We need the carrier for one 150 mm wafer and its holder, which slides on two ledges in a magazine and is pulled out by a gripper; 450 a year. From the wafer's axis, x right and y rearwards: machine guides fix the width at 212. The ledges are flat between 96.7 and 105.3 either side, then curve up at R1.2 to walls at 106.5. Levels are 13 apart, and the fittings on top need nearly all of it.

A 4.9 lock rod stands at (40, −99) and may allow 0.15 of forward play. Screws come up from below: M2, countersunk with small 3.5 heads, at radius 74.5 (22.5° and every 90°), at (±59.5, 82.5), (±67, 82.5) and (±98.5, ±40); M4 at (−39, −101.7) and M3 at (17.5, −101.7). The wafer's seat is open inside 140. A lid's tail above (±43, 80) has to be pushed up by a finger. Loaded, the tray weighs 0.47 kg.

Height decides the material. Sheet of 304, 1 mm thick, weighs no more than 3 mm aluminium and leaves 2 mm more for the fittings. It also slides on ledges without a coating to wear.

The plate is laser cut, 212 square with R30 corners and a 140 opening under the wafer. Its square lower edges would ride up the ledges' curves, so a bevel 1 wide at 30° is ground under each side. The flat underside then ends at 105, inside the 105.3.

The notch for the rod is 11 wide and open to the front. Its back edge stands 0.15 behind the rod. Some M2 screws lie right over the ledges, so all M2 holes are countersunk to 3.8 from below and the heads sit under flush. The M4 and M3 holes are plain, since a 1 mm sheet can't sink such heads. Two 20 mm holes let a fingertip reach the lid.

The model, in CadQuery:

```python
"""Tray plate. Its origin is on the wafer's axis, on top of the plate.

ROD_Y and TRAY_Y (the wafer's axis) are measured from the magazine's middle.
"""

import math
import cadquery as cq

SIDES = (-1, 1)
CLEAR = {2: 2.4, 2.5: 2.7, 3: 3.4, 4: 4.5}  # clearance holes
ROD_X = 40
ROD_Y = -101.5
ROD_D = 4.9
TRAY, TRAY_T, TRAY_R, TRAY_Y, OPENING = 212, 1, 30, -2.5, 140
EDGE_W, EDGE_ANGLE = 1, 30  # bevels under the side edges clear the rails' bends
EDGE_H = EDGE_W * math.tan(math.radians(EDGE_ANGLE))
END_PLAY, NOTCH_W, NOTCH_R = 0.15, 11, 2
NOTCH_Y = ROD_Y + ROD_D / 2 + END_PLAY - TRAY_Y
SINK_D = 3.8
PUSH_D, PUSH_X, PUSH_Y = 20, 43, 80  # a finger pushes the lid open through these holes
GRIP_SCREWS = {4: (-39, -101.7), 3: (17.5, -101.7)}
STOP_X = 100
STOP_HOLES = [(-1.5, s * 40) for s in SIDES]
CATCH_X = 56.5
CATCH_Y = 87
CATCH_HOLES = [(3, -4.5), (10.5, -4.5)]
SEAT_HOLES = [
    (74.5 * math.cos(math.radians(a)), 74.5 * math.sin(math.radians(a)))
    for a in (22.5, 112.5, 202.5, 292.5)
]


def tray_sinks():
    """Where countersunk screws come up through a tray plate."""
    catches = [(s * (CATCH_X + x), CATCH_Y + y) for s in SIDES for x, y in CATCH_HOLES]
    stops = [(s * (STOP_X + x), y) for s in SIDES for x, y in STOP_HOLES]
    return SEAT_HOLES + catches + stops


notch = (
    cq.Workplane("XY")
    .center(ROD_X, NOTCH_Y - TRAY_R / 2)
    .rect(NOTCH_W, TRAY_R)
    .extrude(-TRAY_T)
)
plate = (
    cq.Workplane("XY")
    .rect(TRAY, TRAY)
    .extrude(-TRAY_T)
    .edges("|Z")
    .fillet(TRAY_R)
    .cut(notch)
    .edges("|Z")
    .filter(lambda e: abs(e.Center().x - ROD_X) < NOTCH_W)
    .fillet(NOTCH_R)
    .pushPoints([(0, 0)])
    .hole(OPENING)
    .pushPoints([(s * PUSH_X, PUSH_Y) for s in SIDES])
    .hole(PUSH_D)
)

bevel = (
    cq.Workplane("XZ")
    .polyline([
        (TRAY / 2 - EDGE_W, -TRAY_T),
        (TRAY / 2, -TRAY_T),
        (TRAY / 2, -TRAY_T + EDGE_H),
    ])
    .close()
    .extrude(TRAY / 2, both=True)
)
plate = plate.cut(bevel).cut(bevel.mirror("YZ"))

for thread, at in GRIP_SCREWS.items():
    plate = plate.pushPoints([at]).hole(CLEAR[thread])

# seen from below, y runs the other way
result = (
    plate.faces("<Z")
    .workplane(origin=(0, 0, 0))
    .pushPoints([(x, -y) for x, y in tray_sinks()])
    .cskHole(CLEAR[2], SINK_D, 90)
)
```
